- An oven's control bay is serviced through an opening in its floor. This part closes it, so that live parts can be reached only with a tool.
- Datum: cabinet's middle and front edge.
- Opening: 320 mm wide about the middle, from 40 to 190 mm back, corners R 12.
- Floor: 1.5 mm steel, its underside 12 mm above the bench. It has six 3.2 mm pilot holes for 4.2 mm tapping screws, at 0 and 130 mm to either side, 33 and 197 mm back.
- Screw heads are 3.5 mm high; one sits on a 0.6 mm toothed washer that earths the part.
- Neighbours underneath: 25 mm feet centred 195 mm from the middle and 48 mm back, and screw heads from 222 mm back.
- Load: its own weight. Spilt water may stand on the bench.
- 800 a year are needed.

Only its own weight hangs on the screws: 348 × 178 × 1 mm of steel is about 0.5 kg. So a flat sheet of steel DC01 is enough, laser cut and painted against spilt water. It needs no bends, and nothing has to be lined up inside the opening.

It laps the opening by 14 mm all round. The screws run along the middle of that lap, 7 mm from both edges. At the sides it ends 8.5 mm short of the feet.

Six 4.8 mm holes clear the 4.2 mm screws and allow for small errors between the two hole patterns. The corners are rounded to 12 mm, as hands reach under the oven to fit it.

Sheet, toothed washer and screw head together hang down 1 + 0.6 + 3.5 = 5.1 mm. That leaves 6.9 mm above the bench.

The part in build123d (millimetres):

```python
"""Hatch cover. Off, it lets spanners reach the tube nuts, and hands the controls' terminals"""

from build123d import *

UP = (0, 0, 1)
BACK = (0, 1, 0)
RIGHT = (1, 0, 0)
SIDES = (-1, 1)
LIGHT_SHEET = 1
TAPPING_CLEAR = 4.8
HAND_HOLE_R = 12
HATCH_HALF, HATCH_Y, HATCH_LAP = 160, (40, 190), 14  # in the floor, under valves, gauge, thermostat and lamps
HATCH_SCREWS = [(x, y + s * HATCH_LAP / 2) for s, y in zip(SIDES, HATCH_Y) for x in (-130, 0, 130)]  # the first has a toothed washer


def across(axis, offset):
    """The sketch plane square to an axis; its coordinates are the other two, in the order x, y, z."""
    return {"x": Plane.YZ.offset(offset), "y": Plane.XZ.offset(-offset), "z": Plane.XY.offset(offset)}[axis]


def outline(plane, points):
    """A polygon of (u, v) corners; a third number rounds that corner."""
    with BuildSketch(plane) as sketch:
        Polygon(*[p[:2] for p in points], align=None)
        for u, v, radius in (p for p in points if len(p) == 3):
            fillet(sketch.vertices().sort_by_distance((u, v, 0))[0], radius)
    return sketch.sketch


def rect(u0, v0, u1, v1, *radius):
    return [(u, v, *radius) for u, v in ((u0, v0), (u1, v0), (u1, v1), (u0, v1))]


def prism(axis, points, start, end, mode=Mode.ADD):
    extrude(outline(across(axis, start), points), end - start, dir={"x": RIGHT, "y": BACK, "z": UP}[axis], mode=mode)


def rounds(axis, d, centres, start, end, mode=Mode.ADD):
    with BuildSketch(across(axis, start)) as sketch:
        with Locations(*centres):
            Circle(d / 2)
    extrude(sketch.sketch, end - start, dir={"x": RIGHT, "y": BACK, "z": UP}[axis], mode=mode)


def holes(axis, d, centres, start, end):
    rounds(axis, d, centres, start, end, Mode.SUBTRACT)


half = HATCH_HALF + HATCH_LAP
with BuildPart() as part:
    prism("z", rect(-half, HATCH_Y[0] - HATCH_LAP, half, HATCH_Y[1] + HATCH_LAP, HAND_HOLE_R), -LIGHT_SHEET, 0)
    holes("z", TAPPING_CLEAR, HATCH_SCREWS, -LIGHT_SHEET, 0)

result = part.part
```
